Under a quadcopter's battery something has to stop the pack from sliding on the hard, flat deck. It is stuck to that deck. Positions are in mm from the craft's centre, x right, y aft.

- The 220 g battery is strapped down and presses with a further 15 N at full thrust.
- Screw heads, 5.7 across and 1.65 high, stand on the deck at (±14, −39), (±17, 28) and (±13.5, 77.5). The battery mustn't rest on them.
- A camera mount covers the deck ahead of y = −32, out to x = ±10.2.
- The deck is 33 wide where the straps pass, at y = 2 and y = 51, and ends at y = 82.
- Keep its openings free: slots 6 x 2.6 at x = ±10.8, y = 22.5, 27.5 and 32.5, turned 45°, and an eye from y = 55 to 71, up to 6.1 wide.
- Sun, dust and damp grass; 1,500 a year.

Grip and weather point to EPDM rubber. I press it in a mould against a flat plate: all relief is on top, and the smooth underside takes the adhesive. EPDM bonds poorly as moulded, so that side is cleaned of release agent and primed first.

The sheet is 1 mm thick. Two long ribs rise 1.6 mm above it and carry studs 0.4 mm high, so the battery rests 3 mm above the deck and clears the 1.65 mm screw heads even when the studs flatten. The studs are 1.2 mm across, 2.1 mm apart in staggered rows, and bite into the battery's wrap.

The outline stays at 30.6 mm where the straps pass, inside the deck's 33 mm, so the webbing doesn't peel its edges. It is notched round the screw heads and the camera mount. The deck's slots and eye are cut through the sheet, and the ribs run clear of them. The middle slot on each side opens into the notch round the screw head through a mouth 2.6 mm wide. Closed, it would leave only 0.3 mm of rubber to the notch, and that wall would tear as the pad leaves the mould. Slot and head are just 0.9 mm apart, too close for a sound wall. The mouth runs straight outward, not along the slot, so that it cuts no thin strip beside the rear slot. A low spine runs along the middle of the front half.

The model, in CadQuery:

```python
"""Battery pad."""

import math
import cadquery as cq

TOP_VENT_X, TOP_VENT_YS, TOP_VENT, TOP_VENT_ANGLE = 10.8, (22.5, 27.5, 32.5), (6, 2.6), 45
TOP_EYE = [(-3.3, 55, 2), (3.3, 55, 2), (1.4, 71, 1.3), (-1.4, 71, 1.3)]
PAD_HALF = [(10.5, -31), (12, -34.5), (16, -34.5), (20, -26.5, 3), (20, -20.5, 3), (15.3, -12.5, 3), (15.3, 14.5, 3), (18.5, 21), (13.6, 25, 1),
            (13.6, 31), (15.3, 36), (15.3, 66), (14.5, 72.5), (10, 74.5), (9.5, 80.5)]
PAD_RIB = [(12.8, -24), (13.5, -20), (12, 0), (11.7, 18), (7.6, 19.5), (7.4, 36), (10.2, 50), (10.7, 66), (9.3, 75), (7, 75), (3.8, 67), (3.8, 54), (2.8, 34), (4, 24), (4, -13)]
PAD_MOUTH = [(12, 27.2), (15, 27.2), (15, 29.8), (12, 29.8)]  # opens the middle slot into the notch: a wall between them would tear
PAD_T, RIB_H, STUD_D, STUD_H, STUD_PITCH, SPINE = 1, 1.6, 1.2, 0.4, 2.1, (-16, 18)


def shape(points, radius=0.0, z=0.0):
    """A closed outline through corners (a, b) or (a, b, radius), rounded by radius where they name none."""
    corners, turns = [cq.Vector(*p[:2]) for p in points], []
    for k, (p, here) in enumerate(zip(points, corners)):
        r = p[2] if len(p) > 2 else radius
        back, ahead = (corners[k - 1] - here).normalized(), (corners[(k + 1) % len(corners)] - here).normalized()
        half = math.acos(max(-1, min(1, back.dot(ahead)))) / 2
        if r and half < math.radians(89.5):
            run = r / math.tan(half)
            turns.append((here + back * run, here + (back + ahead).normalized() * (r / math.sin(half) - r), here + ahead * run))
        else:
            turns.append((here,))
    start = turns[0][-1]
    outline = cq.Workplane("XY", origin=(0, 0, z)).moveTo(start.x, start.y)
    for turn in turns[1:] + turns[:1]:
        outline = outline.lineTo(turn[0].x, turn[0].y)
        if len(turn) == 3:
            outline = outline.threePointArc((turn[1].x, turn[1].y), (turn[2].x, turn[2].y))
    return outline.close()


def across_x(half):
    return half + [(-p[0], *p[1:]) for p in half[::-1] if p[0]]


def top_vents(height):
    vents = shape(TOP_EYE).extrude(height)
    for way in (-1, 1):
        slots = (
            cq.Workplane("XY")
            .pushPoints([(way * TOP_VENT_X, y) for y in TOP_VENT_YS])
            .slot2D(*TOP_VENT, way * TOP_VENT_ANGLE)
            .extrude(height)
        )
        vents = vents.union(slots)
    return vents


rib = shape(PAD_RIB, 0.8, PAD_T).extrude(RIB_H)
body, rim, rows = rib.solids().val(), rib.faces("<Z").wires().val(), range(-14, 43)
grid = [cq.Vector((k + row % 2 / 2) * STUD_PITCH, row * STUD_PITCH * math.sin(math.pi / 3), PAD_T) for row in rows for k in range(1, 7)]
studs = [
    p for p in grid
    if body.isInside(p + cq.Vector(0, 0, RIB_H / 2))
    and rim.distance(cq.Vertex.makeVertex(*p.toTuple())) > STUD_D / 2 + 0.1
]

spine = (
    cq.Workplane("XY", origin=(0, sum(SPINE) / 2, PAD_T))
    .slot2D(SPINE[1] - SPINE[0], 1.4, 90)
    .extrude(STUD_H)
)
mouth = shape(PAD_MOUTH).extrude(PAD_T)
stud_pins = (
    cq.Workplane("XY", origin=(0, 0, PAD_T + RIB_H))
    .pushPoints([(way * p.x, p.y) for p in studs for way in (-1, 1)])
    .circle(STUD_D / 2)
    .extrude(STUD_H)
)

result = (
    shape(across_x(PAD_HALF), 1)
    .extrude(PAD_T)
    .union(rib)
    .union(rib.mirror("YZ"))
    .union(spine)
    .cut(top_vents(PAD_T + RIB_H))
    .cut(mouth)
    .cut(mouth.mirror("YZ"))
    .union(stud_pins)
)
```
